Each of the four rotors on our toy drone turns on one shaft of this kind, at up to 5,900 rpm. We need 400,000 a year, so the price per piece matters.

Let z = 0 be the lower end of the driven gear. Its hub is 3.8 mm long, with a 1.98 mm bore and a flat 0.66 mm from the axis. An E-clip DIN 6799 1.5, 0.4 mm thick, holds it from below. A 0.3 mm washer lies on top. Two bronze bushes of 2 mm bore fill z = 4.4 to 6.9 and 16.9 to 19.4; the rotor rests on the upper one when stopped. A plastic sleeve is pressed on from above, seats at z = 20 and grips up to z = 30. A cover lies 1.8 mm below z = 0.

Torque peaks at 12 mN m. Crashes push sideways at the blades, 24 mm above the upper bush.

Crashes decide the material. At 1.96 mm diameter the section modulus is 0.74 mm³. Type 420 stainless, hardened to yield near 1,200 N/mm², bends at 0.74 × 1,200/24 = 37 N at the blades. It also gives the bushes a hard journal that doesn't rust, ground to 0.04 mm of play.

The collar is 3.2 mm across and 0.6 mm thick. It rests on the upper bush and gives the sleeve its seat. Turned from bar, it would send about 60 % of the metal to swarf, so it is headed on drawn wire. The top end is knurled for the sleeve.

At the bottom a flat, 0.65 mm from the axis, runs up to the top of the washer. At 12 mN m its edge presses the gear's bore with about 18 N/mm². The clip's groove is 1.5 mm in diameter and 0.45 mm wide. The shaft ends 1.1 mm below the gear, clear of the cover.

The part in CadQuery (millimetres):

```python
"""Rotor shaft. With the cover and the clip off, the gear comes out downward and the shaft upward"""

import cadquery as cq

GEAR_Z = 73.8
GEAR_HUB_L = 3.8
SHAFT_D = 1.96
SHAFT_L = 30
COLLAR = (3.2, 0.6)
SHAFT_FLAT = 0.65
GROOVE_D = 1.5
CLIP_T = 0.4
SHAFT_TAIL = 1.1
WASHER_T = 0.3
COLLAR_Z = 93.2


def shaft_profile():
    """As headed: radius, and height from the gear's lower end."""
    r, rim, seat = SHAFT_D / 2, COLLAR[0] / 2, COLLAR_Z - GEAR_Z
    return [(0, -SHAFT_TAIL), (r - 0.2, -SHAFT_TAIL), (r, 0.2 - SHAFT_TAIL), (r, seat), (rim - 0.15, seat), (rim, seat + 0.15), (rim, seat + COLLAR[1] - 0.15), (rim - 0.15, seat + COLLAR[1]),
            (r + 0.1, seat + COLLAR[1]), (r, seat + COLLAR[1] + 0.1), (r, SHAFT_L - 0.4), (r - 0.25, SHAFT_L), (0, SHAFT_L)]


# the knurl, on the top 6 mm, isn't drawn
shaft = cq.Workplane("XZ").polyline(shaft_profile()).close().revolve(360, (0, 0, 0), (0, 1, 0))

groove = (
    cq.Workplane("XZ")
    .polyline([(GROOVE_D / 2, 0), (SHAFT_D, 0), (SHAFT_D, -CLIP_T - 0.05), (GROOVE_D / 2, -CLIP_T - 0.05)])
    .close()
    .revolve(360, (0, 0, 0), (0, 1, 0))
)

flat = cq.Workplane("XY", origin=(SHAFT_FLAT, 0, -SHAFT_TAIL)).box(
    SHAFT_D - SHAFT_FLAT, 2 * SHAFT_D, SHAFT_TAIL + GEAR_HUB_L + WASHER_T, centered=(False, True, False)
)

result = shaft.cut(groove).cut(flat)
```
